Between a robot arm's last motor and its gripper sits a disc that turns with the tool. Datum: the motor hub's flange face z = 0, roll axis x = y = 0, gripper toward +z.

Requirements:
- Hub: flange 32 mm across with a pilot 8 mm across and 2 high; four 3.4 mm holes on a 26 mm circle, at 0, 90, 180 and 270° from +x.
- Gripper foot: 42 mm across and 3 thick, with the same four holes. It also has a 4.2 mm round hole at 45° and a slot 5 x 4.2 mm at 225°, both on a 30 mm circle. These two locate the foot, to within their play.
- The motor's box, 50 mm square, ends 22 mm behind the flange face and has a home mark in the middle of one side. The roll angle is set by eye against it, with the -x side of the disc at the mark.
- Load: 12 N sideways at the fingertips, about 110 mm ahead.
- Each arm has one; one arm is built a year.

The load gives 12 x 0.11 = 1.3 N m at the disc, or about 50 N at bolts 26 mm apart. That is light work for a plastic disc clamped between two flanges. It sits away from hot motor faces, so PLA will do, printed flat with the pegs upward.

It is 5 mm thick. An 8.3 mm hole right through fits over the hub's pilot and centres the disc. The four bolt holes are 3.4 mm and run through to the foot, so one set of bolts clamps hub, disc and foot together.

Two pegs, 4 mm across and 2 high, locate the foot. One fills the round hole and the other only stops rotation in the slot, so small errors in their spacing do no harm. They are shorter than the foot's 3 mm and do not stand proud.

The 49 mm diameter brings the rim to within half a millimetre of the box's side. A groove 0.8 mm wide in the rim at -x can then be sighted straight against the box's mark.

CAD program (build123d, mm):

```python
"""Tool disc."""

import math
from build123d import *

M3_CLEAR = 3.4
FIT = 0.3  # in all, where a print is pushed together
LEAD_IN = 0.5
MARK_W = 0.8
MARK_DEPTH = 0.6
HUB_CIRCLE = 26
HUB_PILOT = 8
TOOL_DISC_D = 49
TOOL_DISC_T = 5
PEG_D, PEG_H, PEG_CIRCLE, PEG_ANGLE = 4, 2, 30, 45  # they locate the foot on the tool disc


def polar(radius, degrees):
    return radius * math.cos(math.radians(degrees)), radius * math.sin(math.radians(degrees))


def ring(diameter, count=4):
    return [polar(diameter / 2, k * 360 / count) for k in range(count)]


PEGS = [polar(PEG_CIRCLE / 2, PEG_ANGLE + a) for a in (0, 180)]
UP = (Align.CENTER, Align.CENTER, Align.MIN)
DOWN = (Align.CENTER, Align.CENTER, Align.MAX)
FLIP = Rot(180, 0, 0)


def pocket(diameter, depth):
    """A round seat from z = 0 downward, with a lead-in."""
    with BuildPart() as seat:
        Cylinder(diameter / 2, depth, align=DOWN)
        Cone(diameter / 2, diameter / 2 + LEAD_IN, LEAD_IN, align=DOWN)
    return seat.part


with BuildPart() as disc:
    Cylinder(TOOL_DISC_D / 2, TOOL_DISC_T, align=UP)
    chamfer(disc.edges().filter_by(GeomType.CIRCLE), 0.4)
    with Locations(*[(x, y, TOOL_DISC_T) for x, y in PEGS]):
        Cylinder(PEG_D / 2, PEG_H, align=UP)
    chamfer(disc.edges().group_by(Axis.Z)[-1], LEAD_IN)
    with Locations(FLIP):
        add(pocket(HUB_PILOT + FIT, TOOL_DISC_T), mode=Mode.SUBTRACT)
    with Locations(*ring(HUB_CIRCLE)):
        Hole(M3_CLEAR / 2)
    with Locations((-TOOL_DISC_D / 2, 0)):
        Box(2 * MARK_DEPTH, MARK_W, TOOL_DISC_T, align=UP, mode=Mode.SUBTRACT)  # home mark, to be set in line with the one on the motor's box

result = disc.part
```
